Tools are bolted to a robot through this plate, which passes their load to a force sensor behind it.
- Front, the datum: ISO 9409-1-50-4-M6. This means four M6 threads on a 50 mm circle, a 6 mm pin hole on the same circle, a 31.5 mm H7 recess and a 63 mm h8 outside.
- Back: the sensor's hub, 26 mm across, lies 10 mm behind the front face. It has four M4 threads, the first 45° from the pin hole, and two 3 mm pins in line with it, all 9.5 mm from the axis.
- Only the hub may carry load. The sensor's rim round it lies in the same plane and must stay free.
- A soft foam ring seals the space round the hub.
- Worst load 28 N m. Splashes and dust.
- Pin hole and recess true to 0.02 mm.
- 5,000 a year.

The standard fixes the front, so the choices lie behind it. The plate is 8.7 mm thick, and a 26 mm boss stands 1.3 mm further back. Only this boss touches the sensor; the 1.3 mm gap keeps the rim free and squeezes a 2 mm foam ring by 35 %.

The M6 threads run through the full 8.7 mm, which gives aluminium enough thread. They are open at the back, so a tool screw that goes in 10 mm presses on the sensor's rim, and the sensor misses part of the load. Closed holes would stop it, but a 1 mm floor, the drill's point and 2 mm of run-out for the tap would leave under 5 mm of thread. So the holes stay open, and I have the limit laser-marked on the front face, opposite the pin hole: "M6 MAX 8.7 mm DEEP". The fitter sees it before the tool covers it. A mark can't stop a long screw, so the robot's manual must give the same limit. The recess is 6.2 mm deep and leaves a 3.8 mm floor on the hub. Four M4 screws are countersunk there, so the tool's register finds the recess clear. Opposite screws are 19 mm apart, so 28 N m across a diagonal puts about 1.5 kN on one of them.

I turn it from 6061-T6, with recess and outside on one axis, then drill and ream the holes. The two 3 mm pins locate it on the hub.

CAD program (build123d, mm):

```python
"""Tool plate."""

import math
from collections import namedtuple
from build123d import *

LEAD_IN = 0.4
PITCH = {2: 0.4, 2.5: 0.45, 3: 0.5, 4: 0.7, 5: 0.8, 6: 1, 8: 1.25}
DRILL_POINT = 140
ISO_PILOT_R, ISO_BOLT_R, ISO_RECESS_R, ISO_RECESS, ISO_PIN = 31.5, 25, 15.75, 6.2, 6
SENSOR_FRONT = -10
TOOL_PLATE_T = 8.7
SENSOR_HUB_R = 13
SENSOR_SCREW_R = 9.5
ORIGIN = Location()


def turn(angle):
    return Rot(0, 0, angle)


def polar(r, angle, z=0):
    return turn(angle) * Pos(r, 0, z)


def circle_of(count, r, z, first=None):
    """Evenly spaced places; the first stands half a step from X unless it is given."""
    return [polar(r, (180 / count if first is None else first) + k * 360 / count, z) for k in range(count)]


def slope(angle):
    return math.tan(math.radians(angle))


Holes = namedtuple("Holes", "name places kind d depth through pitch", defaults=(False, None))


def outline(points):
    """A sketch through (u, v) corners; a third number rounds that corner."""
    with BuildSketch() as sketch:
        with BuildLine():
            Polyline(*[p[:2] for p in points], close=True)
        make_face()
        for u, v, r in (p for p in points if len(p) == 3):
            fillet(sketch.vertices().sort_by_distance((u, v, 0))[0], r)
    return sketch.sketch


def spin(points, at=ORIGIN, mode=Mode.ADD):
    """Revolves (radius, z) corners about the Z axis of a place."""
    revolve(at * Plane.XZ.location * outline(points), at.z_axis, mode=mode)


def tap_drill(holes):
    """Pitch, core diameter and drilled depth of tapped holes."""
    pitch = holes.pitch or PITCH[holes.d]
    return pitch, round(holes.d - pitch, 2), holes.depth + (0 if holes.through else 2 * pitch)


def drill(*groups):
    for holes in groups:
        r, depth = holes.d / 2, holes.depth
        corners = [(0, 0), (r, 0), (r - depth * (holes.kind == "sink"), -depth)]
        if holes.kind == "tap" and not holes.through:
            _, core, depth = tap_drill(holes)
            r = core / 2
            corners += [(r, -holes.depth), (r, -depth)]
        pointed = holes.kind in ("drill", "ream", "tap") and not holes.through
        corners.append((0, -depth - pointed * r / slope(DRILL_POINT / 2)))
        cutter = turned(corners)
        add([place * turn(45) * cutter for place in holes.places], mode=Mode.SUBTRACT)


def turned(points, *holes):
    with BuildPart() as part:
        spin(points)
        drill(*holes)
    return part.part


def recess(r, face, depth):
    """From the floor of a recess out to its chamfered mouth."""
    return [(r, face + depth), (r, face + math.copysign(LEAD_IN, depth)), (r + LEAD_IN, face)]


def spigot(r, root, tip):
    """From the root of a spigot to its chamfered tip."""
    return [(r, root), (r, tip - math.copysign(LEAD_IN, tip - root)), (r - LEAD_IN, tip)]


TOOL_PLATE_BACK = [(SENSOR_HUB_R, SENSOR_FRONT), (SENSOR_HUB_R, -TOOL_PLATE_T), (ISO_PILOT_R, -TOOL_PLATE_T)]
TOOL_PLATE_RIM = spigot(ISO_PILOT_R, -TOOL_PLATE_T, 0)
TOOL_PLATE_RECESS = [*recess(ISO_RECESS_R, 0, -ISO_RECESS)[::-1], (0, -ISO_RECESS)]
TOOL_PLATE_SCREWS = circle_of(4, SENSOR_SCREW_R, -ISO_RECESS)
TOOL_PIN_HOLE = Holes("tool pin", [Pos(ISO_BOLT_R, 0, 0)], "ream", ISO_PIN, 6)
HUB_PIN_HOLES = Holes("hub pins", circle_of(2, SENSOR_SCREW_R, -ISO_RECESS, 0), "ream", 3, -SENSOR_FRONT - ISO_RECESS, True)
# Laser mark on the front face, opposite the pin hole: M6 MAX 8.7 mm DEEP; a longer screw meets the sensor's rim
TOOL_PLATE_HOLES = [Holes("tool screws", circle_of(4, ISO_BOLT_R, 0), "tap", 6, TOOL_PLATE_T, True), TOOL_PIN_HOLE, HUB_PIN_HOLES,
                    Holes("hub screws", TOOL_PLATE_SCREWS, "drill", 4.5, -SENSOR_FRONT - ISO_RECESS, True),
                    Holes("hub screws", TOOL_PLATE_SCREWS, "sink", 9, 3)]

result = turned([(0, SENSOR_FRONT), *TOOL_PLATE_BACK, *TOOL_PLATE_RIM[1:], *TOOL_PLATE_RECESS], *TOOL_PLATE_HOLES)
```
